- Carries a spool of welding wire and turns with it on a fixed steel spindle.
- Datum: the hub's inner end, which rubs on a 44 mm brake disc.
- Spindle: 19.8 mm in diameter up to 56 mm from the datum, then a 14 mm stem.
- Spring pack on the stem: a 28 mm washer pushes the hub toward the disc with 120 N, its face at 60 mm. A 20 mm spring follows, then a fixed 34 mm stop washer at 88.5 mm.
- Spool: bore 50.5 to 53, 100 wide, 15.7 kg full. Its drive hole, 10 to 11 mm, lies 44.5 mm from the axis and takes an 8 mm steel pin.
- A hand-turned cap with an M40 x 2 thread holds the spool on. It must clamp the spool and not the hub.
- Runs dry, in dust. 160 a year.

Acetal runs dry on steel, so the hub is its own bearing and is turned from one rod. The bore is 20 mm, for 0.2 mm of play.

A 108 mm flange, 10 thick, backs the spool and holds the drive pin in a reamed hole at 44.5 mm radius. The barrel is 50 mm, so even the tightest spool slides on. It ends 1 mm short of the spool's outer face, and the cap therefore bears on the spool.

A 31 mm pocket from 60 mm outward takes the spring. It opens at 88 mm, 0.5 mm before the stop washer, which thus keeps the hub on the spindle. The last 16 mm is threaded M40 x 2, with 5 mm of wall left.

One compromise: the spool's weight acts at 60 mm, 4 mm past the spindle's journal, so the bore is loaded near that edge. At about 160 N and this slow speed I accept it.

CAD program (FreeCAD, mm):

```python
"""Spool hub. The brake spring lies in its pocket."""

import FreeCAD as App
import Part
from FreeCAD import Vector

SPOOL_W = 100
SPOOL_BORE = 50.5
SPOOL_PIN = 44.5
SPOOL_PIN_D = 8
SPINDLE_D = 20
HUB_FLANGE = 10
HUB_SEAT = 60
HUB_THREAD = 40
HUB_D = 108
HUB_L = HUB_FLANGE + SPOOL_W - 1
BRAKE_WASHER_T = 2.5
SPRING_POCKET = 31
HUB_PLAY = 0.5
HUB_CORE = 37.9
HUB_THREAD_L = 16
SPRING_L = 26
SPRING_END = HUB_SEAT + BRAKE_WASHER_T + SPRING_L
HUB_RIM = SPRING_END - HUB_PLAY


def turned(profile):
    """Revolves (diameter, z) points about Z."""
    points = [Vector(d / 2, 0, z) for d, z in profile]
    face = Part.Face(Part.makePolygon(points + points[:1]))
    return face.revolve(Vector(0, 0, 0), Vector(0, 0, 1), 360)


def ream(shape, d, spot, depth):
    """A hole from spot up along Z. sink: diameter of a 90 degree mouth."""
    sink = d + 0.8
    tool = turned([(0, 0), (sink, 0), (d, (sink - d) / 2), (d, depth), (0, depth)])
    return shape.cut(tool.translated(spot))


barrel, end, rim = SPOOL_BORE - 0.5, HUB_L, HUB_RIM
part = turned([(SPINDLE_D, 0), (HUB_D, 0), (HUB_D, HUB_FLANGE), (barrel, HUB_FLANGE), (barrel, end - 1), (barrel - 2, end),
               (HUB_THREAD, end), (HUB_THREAD, end - HUB_THREAD_L), (HUB_CORE, end - HUB_THREAD_L), (HUB_CORE, rim), (SPRING_POCKET, rim),
               (SPRING_POCKET, HUB_SEAT), (SPINDLE_D, HUB_SEAT)])
part = ream(part, SPOOL_PIN_D, Vector(SPOOL_PIN, 0, 0), HUB_FLANGE)

result = part
Part.show(result)
```
